If a ball screw axis runs past home, its nut must meet something soft before it reaches the bearing block. Design that stop.
- Seat: a round pocket in the block, 27.5 mm across and 1 mm deep, around an 18 mm hole. The block's face surrounds the pocket.
- Nut: its flat rear face is 10 mm ahead of the pocket's floor at home. The first 4 mm of overrun must stay free for switching and braking.
- Six screw heads stand 2.75 mm proud of that face, 9.5 mm across, on a 38 mm circle. They must not reach the block first.
- Screw: 16 mm, turning in the middle. Its 17 mm collar has to pass through the stop at assembly.
- Load: slow contact during homing, at up to 718 N. Full-speed crashes are excluded by soft limits.
- Lithium grease is present. Quantity: 600 a year.

A plain ring does this job, so it is cut from 6 mm polyurethane sheet of 90 Shore A and needs no mould. Polyurethane is elastic and stands up to grease.

The thickness comes from the travel: 10 mm from pocket floor to nut, less 4 mm of free overrun, leaves 6 mm. Of that, 5 mm stands proud of the block. The screw heads take 2.75 mm, so the ring can be squeezed by 2.25 mm before they touch.

Its outside diameter is 27 mm. That drops into the pocket with 0.25 mm all round and passes inside the screw heads, whose inner edges lie on a 28.5 mm circle. The 18 mm hole lets the 17 mm collar through and matches the hole in the block.

The ring has 318 mm² of face, so the working thrust presses on it with 718 / 318 = 2.3 MPa. At 90 Shore A the modulus is about 20 MPa, so the ring gives by about 2.3 / 20 × 6 = 0.7 mm, and the screw heads stay clear of the block. A much softer sheet would let them touch. Adhesive holds it in the pocket, since the nut only ever pushes it inward.

The model, in FreeCAD:

```python
"""Rear bumper."""

import FreeCAD as App
import Part
from FreeCAD import Vector

REAR_BUMPER = (18, 27, 6)


def ring(inside, outside, length):
    outer = Part.makeCylinder(outside / 2, length)
    inner = Part.makeCylinder(inside / 2, length)
    return outer.cut(inner)


result = ring(*REAR_BUMPER)
Part.show(result)
```
